This part closes a quadcopter's body against rain and carries its aerials. One per aircraft, 100 a year. Datum: middle of the hull's rim, y to the rear, z up, mm.
- Rim outline: (±125,±87), (±90,±122), (±90,±146). A sponge gasket lies 2.5 to 5.5 inside the edge and widens to 14 across round each screw.
- The hull, also a printed part, has M3 threads at (±112,0), (±112,±48), (±77,±128), (±48,±133). Hole distances may differ by 0.8 over the length.
- Two side decks lie at z 9, held by the screws at (±112,±48) and (±77,±128).
- A top plate's spacers stand at z 5.5, with M3 screws at (0,0) and (±49,±81).
- The foot of a 130 mm mast is screwed from the front with two M4 at x ±7, z 11, against a face at y −131, and rests on a face at z 16.
- Aerial leads pass at (0,−124) and (±73.5,70).
- Two receivers, 44 × 22, are taped underneath.

The lid is mostly a thin skin with raised seats at several heights, which laser-sintered PA12 gives in one piece. The skin is 1.2 mm thick. A rim 5 mm high and 6.5 mm wide covers the gasket and widens round each screw.

Four ribs, 3.2 mm wide, run lengthwise under the skin, in line with the top plate's outer screws and the aerial posts. Pads of 12 mm diameter lift the side decks to z 9, so the screws clamp them on solid seats and not on the skin.

The mast pulls hardest, so it gets a solid lug, 25 × 14 × 11 mm, with bores for two M4 inserts. A pad and a cross beam under the skin spread its load to the rim.

Screw holes are 4 mm for M3. That gives 0.5 mm each way at every screw, enough for the 0.8 mm by which the two printed parts may differ.

The model, in FreeCAD:

```python
"""Lid. Heights count from the hull's underside, 67 below the rim that is the brief's datum."""

import math
import FreeCAD as App
import Part
from FreeCAD import Vector

SIDES = (1, -1)
INSERT_L = {3: 5, 4: 8}
BODY_W, BODY_H, NOSE_W = 250, 72, 180
END_Y, NOSE_Y, SIDE_Y = 146, 122, 87  # the body's length
LID_T = 1.2
RIM_Z = 67
RIM_W = 8
LID_RIM_W = 6.5
KEEL_CHAMFER, LID_CHAMFER = 9, 4
EAR_D = 18
SIDE_SCREWS = [(112, -48), (112, 48), (77, -128), (77, 128)]
END_SCREWS = [(s * 48, t * 133) for s in SIDES for t in SIDES]
PLAIN_SCREWS = END_SCREWS + [(s * SIDE_SCREWS[0][0], 0) for s in SIDES]
LID_SCREWS = [(s * x, y) for s in SIDES for x, y in SIDE_SCREWS] + PLAIN_SCREWS
LID_PAD_D = 12
LID_RIB_W = 3.2
LID_HOLE = 4  # wide for M3: hull and lid shrink apart by up to 0.8 between the furthest screws
LEAD_HOLE = 5.5
SIDE_DECK_X = (56, 121)
SIDE_DECK_T = 2.5
SIDE_DECK_Z = 76
TOP_Z = SIDE_DECK_Z + SIDE_DECK_T
TOP_SPACER_H = 6
TOP_SCREWS = [(s * 49, t * 81) for s in SIDES for t in SIDES] + [(0, 0)]
MAST_Y = -124
LUG = (25, 14, 11)
LUG_SCREW_X = 7
LUG_SCREW_Z = 6
MAST_BEAM = (32, 26, 2)
POST_AT = (73.5, 70)


def polygon(points):
    return Part.Face(Part.makePolygon(points + points[:1]))


def discs(points, d, z, height):
    return [Part.makeCylinder(d / 2, height, Vector(x, y, z)) for x, y in points]


def slot(start, end, d, z, height):
    """An upright slot with round ends, centred on start and end."""
    a, b = Vector(*start, z), Vector(*end, z)
    along = (b - a).normalize() * (d / 2)
    across = Vector(-along.y, along.x, 0)
    outline = Part.Wire([
        Part.Arc(a + across, a - along, a - across).toShape(),
        Part.LineSegment(a - across, b - across).toShape(),
        Part.Arc(b - across, b + along, b + across).toShape(),
        Part.LineSegment(b + across, a + across).toShape(),
    ])
    return Part.Face(outline).extrude(Vector(0, 0, height))


def both_ways(quarter):
    """A quarter outline, from the x axis toward the y axis, mirrored all round."""
    half = quarter + [(-x, y) for x, y in reversed(quarter)]
    return half + [(-x, -y) for x, y in half]


def body_plan(inset=0, z=0):
    """The body from above, drawn in by inset."""
    shift = inset * (math.sqrt(2) - 1)
    side, nose = BODY_W / 2 - inset, NOSE_W / 2 - inset
    points = both_ways([(side, SIDE_Y - shift), (nose, NOSE_Y - shift), (nose, END_Y - inset)])
    return polygon([Vector(x, y, z) for x, y in points])


def to_wall(at, by):
    """From a screw of the lid, straight toward the nearest wall."""
    x, y = at
    return (x, y + math.copysign(by, y)) if at in END_SCREWS else (x + math.copysign(by, x), y)


def body_section(y):
    """The body from the front."""
    x = BODY_W / 2
    right = [(x - KEEL_CHAMFER, 0), (x, KEEL_CHAMFER), (x, BODY_H - LID_CHAMFER), (x - LID_CHAMFER, BODY_H)]
    points = right + [(-a, b) for a, b in reversed(right)]
    return polygon([Vector(a, y, b) for a, b in points])


posts = [(s * POST_AT[0], POST_AT[1]) for s in SIDES]
under = BODY_H - LID_T
depth = under - RIM_Z

lid = body_plan(z=RIM_Z).extrude(Vector(0, 0, BODY_H - RIM_Z))
lid = lid.common(body_section(-END_Y - 1).extrude(Vector(0, 2 * (END_Y + 1), 0)))
lid = lid.cut(body_plan(LID_RIM_W, RIM_Z).extrude(Vector(0, 0, depth)))

# an ear round each of the lid's screws
within = body_plan(LID_RIM_W - 1, RIM_Z).extrude(Vector(0, 0, depth))
ears = [slot(at, to_wall(at, 2 * RIM_W), EAR_D - 3, RIM_Z, depth).common(within) for at in LID_SCREWS]
lid = lid.fuse(ears).removeSplitter()

# four ribs, and a pad and a beam under the mast
ribs = [
    Part.makeBox(LID_RIB_W, 2 * y, depth, Vector(s * x - LID_RIB_W / 2, -y, RIM_Z))
    for x, y in (POST_AT, TOP_SCREWS[0])
    for s in SIDES
]
wide, long, thick = MAST_BEAM
pad_y = LID_RIM_W - END_Y - 1
beam_w = 2 * (NOSE_W / 2 - 1)
mast_pad = Part.makeBox(wide, long, depth, Vector(-wide / 2, pad_y, RIM_Z))
mast_pad = mast_pad.fuse(Part.makeBox(beam_w, thick, depth, Vector(-beam_w / 2, pad_y + long - thick, RIM_Z)))
mast_pad = mast_pad.cut(Part.makeCylinder(LEAD_HOLE, depth, Vector(0, MAST_Y, RIM_Z)))
lid = lid.fuse(ribs + [mast_pad]).removeSplitter()

pads = discs([(s * x, y) for s in SIDES for x, y in SIDE_SCREWS[2:]] + posts, LID_PAD_D, under, SIDE_DECK_Z - under)
for x, y in SIDE_SCREWS[:2]:  # the outer pads run on to the side decks' edge
    for s in SIDES:
        edge = (s * (SIDE_DECK_X[1] - LID_PAD_D / 2 - 0.2), y)
        pads.append(slot((s * x, y), edge, LID_PAD_D, under, SIDE_DECK_Z - under))
lid = lid.fuse(pads).removeSplitter()

spacer_z = TOP_Z - TOP_SPACER_H
lug = Part.makeBox(*LUG, Vector(-LUG[0] / 2, MAST_Y - LUG[1] / 2, BODY_H))
lid = lid.fuse(discs(TOP_SCREWS, 8, spacer_z - 7, 7) + [lug]).removeSplitter()

holes = discs(LID_SCREWS, LID_HOLE, RIM_Z, 10)
holes += discs(TOP_SCREWS, 4, spacer_z - 6, 6)
holes += discs(posts + [(0, MAST_Y)], LEAD_HOLE, RIM_Z, 20)
for s in SIDES:
    at = Vector(s * LUG_SCREW_X, MAST_Y - LUG[1] / 2, BODY_H + LUG_SCREW_Z)
    holes.append(Part.makeCylinder(5 / 2, INSERT_L[4] + 1, at, Vector(0, 1, 0)))

result = lid.cut(holes).removeSplitter()
Part.show(result)
```
